Two video antennas stand at the tail of a drone. Each has a 3 mm stem, a cap 13.7 mm across and a 1.2 mm lead with a plug 2 mm across. Each antenna weighs 2 g and is 51.5 mm long from the foot of its stem.

- Spread them at least 45 degrees apart.
- Datum: body centre, y forward, z up from the deck; millimetres. Posts 4.6 across stand at (±12, -80.5).
- A tail piece lies below, up to z = 15. The roof plate lies above, from z = 23 to 25, and ends at y = -84.4. It should press the holder down.
- With the antennas in, nothing may stand higher than z = 66.
- The leads must reach the bay ahead of the posts.
- A pilot changes an antenna by hand, without glue or clamps.
- Some fit one antenna with a 5 mm stem instead.
- Yearly quantity 1,000; crashes are routine, and flexible filament can't be printed.

Antennas are pushed in by thumb and must fold in a crash, which calls for a soft material. TPU does both, and it is moulded since printing is out.

The two tubes stand 50 degrees apart and lean back 45 degrees. Without the lean the caps would reach about z = 69; with it they stay near 58.

Each tube has a 2.8 mm bore that stretches over the 3 mm stem. It is whole for the first 7 mm, which gives the grip, and slit underneath from there so the stem starts easily. A 2.5 mm way runs on from each seat into the bay and passes the 2 mm plug. Between the tubes, a slit socket with a 4.8 mm bore takes the single 5 mm stem. A web 2.4 mm thick ties the three together.

Sleeves with 4.5 mm bores grip the posts. They are 8.2 mm high in an 8 mm space, so the roof squeezes them by 0.2 mm. Behind the roof the wall rises level with its top.

CAD program (CadQuery, mm):

```python
"""Antenna holder. Two tubes in a V that grip the antennas' stems, and between them a flared socket for a single antenna.

Here z counts from the ground under the drone's feet: the deck, the brief's zero, is at z = 14."""

import math
import cadquery as cq

FOOT_H = 6
FLOOR_T = 2.5  # bottom and middle plate
ARM_T = 5.5
STANDOFF_L = 23
TOP_T = 2
Z_ARM = FOOT_H
Z_MIDDLE = Z_ARM + ARM_T
Z_DECK = Z_MIDDLE + FLOOR_T
Z_TOP = Z_DECK + STANDOFF_L
Z_ROOF = Z_TOP + TOP_T
LEAD_IN = 0.4  # at the mouth of what takes a part, or on the end that enters
TAIL_BOLT = (12, -80.5)
STANDOFF_D = 4.6
PLAY = 0.3
GRIP = 0.1  # how much smaller a soft seat is drawn than what it is stretched over
SQUEEZE = 0.2  # how far the top plate presses into it
SLEEVE_D, SLEEVE_BORE = 7.6, STANDOFF_D - GRIP
RX_T, GPS_H = 3.6, 11.4
HOLDER_H = STANDOFF_L - RX_T - GPS_H + SQUEEZE  # the top plate presses the three tail pieces together
Z_GPS = Z_DECK + RX_T
Z_HOLDER = Z_GPS + GPS_H
WALL_Y = -86.5
CREST_HALF = [(0, WALL_Y, 0), (12.4, WALL_Y, 0), (9, -91.4, 3), (0, -93.6, 10)]  # behind the top plate the wall rises flush with it
CREST_CHAMFER = 0.6
HOLDER_HALF = [CREST_HALF[0], (6, WALL_Y, 3), (9.5, -80.5, 0), (15, -82.7, 0), *CREST_HALF[1:]]
ANTENNA_ROOT = (7.4, -90.1, Z_TOP)
ANTENNA_LEAN, ANTENNA_SPLAY = 45, 25
TUBE_D, TUBE_START, TUBE_L, TUBE_LIP = 6.2, -1.5, 11.7, 6.6
STEM_GRIP = 0.2  # the tube is stretched this much over the stem, which a thumb pushes in
SLIT, TUBE_SLIT_START, WALL_SLIT = 1.2, 4, (1.2, 8.4)
SOCKET_ROOT = (0, -92, 35)
SOCKET_D, SOCKET_BORE, SOCKET_L, SOCKET_FLARE, SOCKET_SEAT = 7.6, 4.8, 10.8, 9, -3
WEB_REACH, HOLDER_WEB_T, WEB_NOTCH_X, WEB_NOTCH_R = 5.8, 2.4, 5.3, 1.3
LEAD_WAY, LEAD_WAY_L = 2.5, 7  # from each seat through the wall into the bay; it passes the lead's plug
STEM_D, STEM_START = 3, -3


def whole(half):
    """The right half of an outline, and its mirror image."""
    return half + [(-x, y, r) for x, y, r in half[::-1] if x]


def pair(point):
    return [(point[0], point[1]), (-point[0], point[1])]


def outline(corners):
    """Straight edges that meet in rounded corners, drawn at the holder's foot. The first corner is sharp."""
    wire = cq.Workplane("XY", origin=(0, 0, Z_HOLDER)).moveTo(*corners[0][:2])
    for before, (x, y, r), after in zip(corners, corners[1:], corners[2:] + corners[:1]):
        if not r:
            wire = wire.lineTo(x, y)
            continue
        at = cq.Vector(x, y)
        a = (cq.Vector(*before[:2]) - at).normalized()
        b = (cq.Vector(*after[:2]) - at).normalized()
        half = math.acos(max(-1, min(1, a.dot(b)))) / 2
        run = r / math.tan(half)
        start, end = at + a * run, at + b * run
        middle = at + (a + b).normalized() * (r / math.sin(half) - r)
        wire = wire.lineTo(start.x, start.y).threePointArc((middle.x, middle.y), (end.x, end.y))
    return wire.close()


def antenna_plane(side):
    """Origin at the root of an antenna tube, z along it."""
    splay, lean = math.radians(ANTENNA_SPLAY), math.radians(ANTENNA_LEAN)
    way = (side * math.sin(splay), -math.cos(splay) * math.sin(lean), math.cos(splay) * math.cos(lean))
    return cq.Plane((side * ANTENNA_ROOT[0], *ANTENNA_ROOT[1:]), xDir=(0, math.cos(lean), math.sin(lean)), normal=way)


def socket_plane():
    """Origin at the root of the middle socket, z along it."""
    lean = math.radians(ANTENNA_LEAN)
    return cq.Plane(SOCKET_ROOT, xDir=(0, math.cos(lean), math.sin(lean)), normal=(0, -math.sin(lean), math.cos(lean)))


def turned(*points):
    """A profile of (radius, z) points, revolved about z."""
    return cq.Workplane("XZ").polyline(points).close().revolve(360, (0, 0, 0), (0, 1, 0))


def placed(body, plane):
    return cq.Workplane(obj=body.val().moved(plane.location))


def stem_room(bore, seat, mouth):
    """Along z: a way for the lead, a seat, and a bore with a lead-in."""
    return turned((0, seat - LEAD_WAY_L), (LEAD_WAY / 2, seat - LEAD_WAY_L), (LEAD_WAY / 2, seat), (bore / 2, seat),
                  (bore / 2, mouth - 2 * LEAD_IN), (bore / 2 + LEAD_IN, mouth), (0, mouth))


def tube_room():
    """Inside a side tube: it grips the stem all round at its root, and is slit underneath from there to its mouth."""
    reach = TUBE_LIP / 2 + PLAY
    slit = (
        cq.Workplane("XY")
        .box(reach, SLIT, TUBE_L - TUBE_SLIT_START, centered=(False, True, False))
        .translate((-reach, 0, TUBE_SLIT_START))
    )
    return stem_room(STEM_D - STEM_GRIP, STEM_START, TUBE_L).union(slit)


def socket_room():
    """Inside the middle socket: slit underneath for all its free length, and on top for its outer half."""
    room = stem_room(SOCKET_BORE, SOCKET_SEAT, SOCKET_L)
    reach = SOCKET_FLARE / 2 + PLAY
    for start, x in ((TUBE_SLIT_START / 2, -reach), (SOCKET_L / 2, 0)):
        slit = cq.Workplane("XY").box(reach, SLIT, SOCKET_L - start, centered=(False, True, False))
        room = room.union(slit.translate((x, 0, start)))
    return room


socket, tubes = socket_plane(), [antenna_plane(1), antenna_plane(-1)]
web_tip = ANTENNA_ROOT[0] + WEB_REACH * math.tan(math.radians(ANTENNA_SPLAY))

# the wall, and a sleeve round each rear standoff
crest = outline(whole(CREST_HALF)).extrude(Z_ROOF - Z_HOLDER).faces(">Z").edges().chamfer(CREST_CHAMFER)
sleeves = cq.Workplane("XY", origin=(0, 0, Z_HOLDER)).pushPoints(pair(TAIL_BOLT)).circle(SLEEVE_D / 2).extrude(HOLDER_H)
holder = crest.union(outline(whole(HOLDER_HALF)).extrude(HOLDER_H)).union(sleeves)

# the two bores that are stretched over the rear standoffs, with a lead-in below
sleeve_bore = turned((0, 0), (SLEEVE_BORE / 2 + LEAD_IN, 0), (SLEEVE_BORE / 2, LEAD_IN), (SLEEVE_BORE / 2, HOLDER_H), (0, HOLDER_H))
for x, y in pair(TAIL_BOLT):
    holder = holder.cut(sleeve_bore.translate((x, y, Z_HOLDER)))

tube_body = turned((0, TUBE_START), (TUBE_D / 2, TUBE_START), (TUBE_D / 2, TUBE_L - 1), (TUBE_LIP / 2, TUBE_L - 1),
                   (TUBE_LIP / 2, TUBE_L), (0, TUBE_L))
for tube in tubes:
    holder = holder.union(placed(tube_body, tube))

socket_body = turned((0, SOCKET_SEAT), (SOCKET_D / 2, SOCKET_SEAT), (SOCKET_D / 2, SOCKET_L - 2),
                     (SOCKET_FLARE / 2, SOCKET_L - 0.8), (SOCKET_FLARE / 2, SOCKET_L), (0, SOCKET_L))
holder = holder.union(placed(socket_body, socket))

web = (
    cq.Workplane(cq.Plane(SOCKET_ROOT, xDir=(-1, 0, 0), normal=socket.xDir))
    .polyline([*pair((ANTENNA_ROOT[0], -1))[::-1], *pair((web_tip, WEB_REACH))])
    .close()
    .extrude(HOLDER_WEB_T)
    .pushPoints(pair((WEB_NOTCH_X, WEB_REACH)))
    .circle(WEB_NOTCH_R)
    .cutBlind(HOLDER_WEB_T)
)
holder = holder.union(web)

for tube in tubes:
    holder = holder.cut(placed(tube_room(), tube))
holder = holder.cut(placed(socket_room(), socket))

# a slit down the wall's front, into the way of the single antenna's lead
wall_slit = (
    cq.Workplane("XY")
    .box(SLIT, 2 * WALL_SLIT[0], WALL_SLIT[1], centered=(True, True, False))
    .translate((0, WALL_Y, Z_ROOF - WALL_SLIT[1]))
)
result = holder.cut(wall_slit)
```
